- Closes the battery bay in the flat underside of a robotic mower; the owner opens it with a screwdriver to change the pack.
- Datum: centre of the bay's mouth, x lengthwise, y across. The mouth is 48.6 × 112.1 mm.
- Six 4.2 mm screws enter the housing at (±18, ±68) and (±34.5, 0).
- A foam sealing ring lies between hatch and housing. It is 4 mm wide and 2.5 mm thick, and its opening is 51 × 114.5 mm.
- The 0.4 kg pack rests on the hatch, pressed down by a thin foam pad above it.
- At most 10 mm may hang below the underside.
- Wet grass, splashes and stones from below; IP44; 30,000 a year.

The hatch carries only 4 N of battery plus the pad's push, but it must stay flat enough to seal between six screws. A plate of 3.5 mm in glass-filled polypropylene does that, and wet grass does not harm it.

The plate measures 80 × 150 mm with 10 mm corners, just enough to surround the screws. A groove 1.7 mm deep takes the foam ring. When the plate meets the housing, the 2.5 mm foam is squeezed by about a third, and the plastic faces, not the foam, set the stop. Overtightening therefore cannot crush the seal.

All six 4.6 mm holes lie outside the groove, so water that follows a screw stays outside the bay. The shape has no undercuts and comes from a plain two-part mould, gated in the middle of the underside.

CAD program (CadQuery, mm):

```python
"""Battery hatch, drawn in the mower's coordinates: the centre of the bay's mouth lies at (-48, -6, 58), with z up."""

import cadquery as cq

WALL = 3.5                  # large mouldings
DRAFT = 1.5
CLEAR_D = 4.6
KEEL_Z = 58
BATTERY, BATTERY_SIZE = (-48, -6), (46, 109.5, 74.7)
HATCH_GROOVE = 1.7
HATCH_SIZE, HATCH_SCREWS = (80, 150), [(BATTERY[0] + side * x, BATTERY[1] + y) for x, y in ((18, -68), (34.5, 0), (18, 68)) for side in (-1, 1)]


def box(length, width, r, outset=0):
    """A rectangle with round corners, moved outward by outset."""
    return cq.Sketch().rect(length + 2 * outset, width + 2 * outset).vertices().fillet(r + outset)


def band(length, width, r, outset, t, draft):
    """A closed groove, t wide at its floor, whose middle lies outset outside an outline."""
    floor = cq.Workplane("XY", origin=(*BATTERY, KEEL_Z - HATCH_GROOVE))
    outer = floor.placeSketch(box(length, width, r, outset + t / 2)).extrude(HATCH_GROOVE, taper=-draft)
    inner = floor.placeSketch(box(length, width, r, outset - t / 2)).extrude(HATCH_GROOVE, taper=draft)
    return outer.cut(inner)


# The plate narrows downward from the keel
hatch = (
    cq.Workplane(cq.Plane(origin=(*BATTERY, KEEL_Z), xDir=(1, 0, 0), normal=(0, 0, -1)))
    .placeSketch(box(*HATCH_SIZE, 10))
    .extrude(WALL, taper=DRAFT)
)
hatch = hatch.cut(band(*BATTERY_SIZE[:2], 5, 4.5, 5.2, 2))

screws = (
    cq.Workplane("XY", origin=(0, 0, KEEL_Z))
    .pushPoints(HATCH_SCREWS)
    .circle(CLEAR_D / 2)
    .extrude(-4)
)
hatch = hatch.cut(screws)

result = hatch
```
